- Insulates the inner face of a steel rear cover that parts cabinet air from the weather.
- Indoors: 23 °C at 45 % humidity, dew point 10.4 °C. Outdoors: -30 to +55 °C, often about -10 °C in winter.
- Datum: x from the cover's middle, z from the unit's floor.
- Two stiffening ribs run across the cover and stand 12 off it. Their facing sides lie at z 1,581.5 and 1,854.5, with a 1.5 radius at the root. Each has a foot 1.5 thick that lies flat on the cover and reaches 20.5 toward the other rib.
- The cover, with this part already on it, is tilted into an opening 746 wide.
- One for each unit, 2,000 a year.

The lining mainly has to keep the inner face above the dew point. I choose 10 mm of self-adhesive foam. Taking 0.035 W/mK and still air inside, the resistances are 0.125, 0.286 and 0.04 m²K/W. At -10 °C the face is then 23 - 33 x 0.125 / 0.451 = 14 °C, which stays dry. At -30 °C the same sum gives 8 °C, so it can sweat if the indoor air stands still. I accept that for rare nights.

Thicker foam would also stand above the 12 high ribs, which now shield its edges as the cover is tilted in.

The pad is a plain rectangle, 741 x 269, cut with a rule die. Its long edges stop 2 from each rib, clear of the root radius, and it lies over the ribs' feet. At each end 2.5 is left to the opening.

CAD program (build123d, mm):

```python
"""Rear lining."""

from build123d import *

T = 1.5
T_HEAVY = 2
RELIEF = 2 * T + 0.5  # a flange ends this far short of a crossing fold
WIDTH = 800
X_SHELL = WIDTH / 2 - T_HEAVY
X_OPEN = X_SHELL - 25  # edge of the sides' lips
X_CROSS = X_OPEN - 0.5
PARTITION_ROW_IN = 13
Z_REAR_COVER = 1549
PARTITION_ROWS = (Z_REAR_COVER - PARTITION_ROW_IN, Z_REAR_COVER + PARTITION_ROW_IN)
REAR_COVER_ROWS = (PARTITION_ROWS[1], 1874)
Z_COVER_STIFFENERS = (REAR_COVER_ROWS[0] + 18, REAR_COVER_ROWS[1] - 18)
LINING = 10


def at_y(y):
    """Sketches lie in x and z; a positive extrusion runs indoors."""
    return Plane.XZ.offset(-y)


def oblong(plane, w, h, centres=((0, 0),), r=0):
    with BuildSketch(plane) as sketch:
        with Locations(*centres):
            RectangleRounded(w, h, r) if r else Rectangle(w, h)
    return sketch.sketch


def band(plane, half, start, end):
    """A rectangle, even about the plane's second axis."""
    return oblong(plane, 2 * half, end - start, [(0, (start + end) / 2)])


def lining_pad(half, start, end):
    with BuildPart() as lining:
        extrude(band(at_y(0), half, start, end), LINING)
    return lining.part


ribs = Z_COVER_STIFFENERS

result = lining_pad(X_CROSS - 2, ribs[0] + RELIEF, ribs[1] - RELIEF)
```
